In a spring-applied holding brake, this disc turns with the shaft and is squeezed between two flat steel plates by 161 N. It must hold at least 1.3 N m, even when friction is poor, and run free at up to 6000 rpm once one plate is drawn back. The plates then stand 3.2 mm apart, and 0.1 mm of that must remain as air. The disc slides on a steel hub with twelve teeth, 19 mm across the roots and 21.6 mm across the tips, each 3 mm wide at the root and 2 mm at the tip. Three 5 mm posts stand round it at 21.25 mm radius. The hub may rock no more than 0.8° in it. The brake is slid over the hub as a finished unit, with the disc loose inside. 10,000 a year.

Torque grows with radius, so the lining belongs as far out as the posts allow. They leave 18.75 mm; the disc takes 18.5.

Only a ring from 32 to 37 mm diameter rubs, because both faces are relieved by 0.3 mm inside it. Its mean radius is 17.25 mm, so two faces hold 2 x 0.35 x 161 x 0.01725 = 1.94 N m, and 1.56 N m if friction drops to 0.28. Pressure on the ring is 161 / 271 = 0.6 MPa.

The material is a fibre-filled phenolic, hot pressed with its spline in one stroke. Pressing does not hold the thickness well enough for a 0.1 mm gap, so both faces are turned to 3.1 mm.

The spline has about 0.06 mm of play on each flank, which lets the hub rock about 0.7° in all. A lead-in of nearly 0.5 mm at both ends helps the teeth find each other as the brake slides on.

The model, in CadQuery:

```python
"""Friction disc."""

import math
import cadquery as cq

DISC_T = 3.1
DISC_D, LINING_BORE, DISC_RELIEF = 37, 32, 0.3
SPLINES = 12
SPLINE_ROOT = 19
SPLINE_TIP = 21.6
SPLINE_W = (3, 2)
SPLINE_R = 0.4
SPLINE_PLAY, SPLINE_LEAD = 0.04, 0.6  # the play lets the hub rock about 0.7 degrees; the lead-in's cone ends inside the teeth's tips, so it takes 0.47 off them


def polar(radius, angle):
    return radius * math.cos(math.radians(angle)), radius * math.sin(math.radians(angle))


def half_section(points):
    """Half a turned section, from (radius, z) points."""
    return cq.Workplane("XZ").polyline(points).close()


def spline_outline(play=0):
    flank = [(d / 2 + 2 * play, math.degrees(math.asin((w + play) / d))) for d, w in zip((SPLINE_ROOT, SPLINE_TIP), SPLINE_W)]
    tooth = [(r, -a) for r, a in flank] + flank[::-1]
    points = [polar(r, a + 360 * k / SPLINES) for k in range(SPLINES) for r, a in tooth]
    return cq.Workplane("XY").polyline(points).close()


stock = 0

root = SPLINE_ROOT / 2 - 0.1
disc = cq.Workplane("XY", origin=(0, 0, -stock)).circle(DISC_D / 2).extrude(DISC_T + 2 * stock)
for z in (0, DISC_T):
    # only the outer ring rubs
    disc = disc.cut(cq.Workplane("XY", origin=(0, 0, z)).circle(LINING_BORE / 2).extrude(DISC_RELIEF, both=True))
disc = disc.cut(spline_outline(SPLINE_PLAY).extrude(DISC_T).edges("|Z").fillet(SPLINE_R))
for face, way in ((DISC_RELIEF, 1), (DISC_T - DISC_RELIEF, -1)):
    lead_in = half_section([(0, face), (root + SPLINE_LEAD, face), (root, face + way * SPLINE_LEAD), (0, face + way * SPLINE_LEAD)])
    disc = disc.cut(lead_in.revolve(360, (0, 0, 0), (0, 1, 0)))

result = disc
```
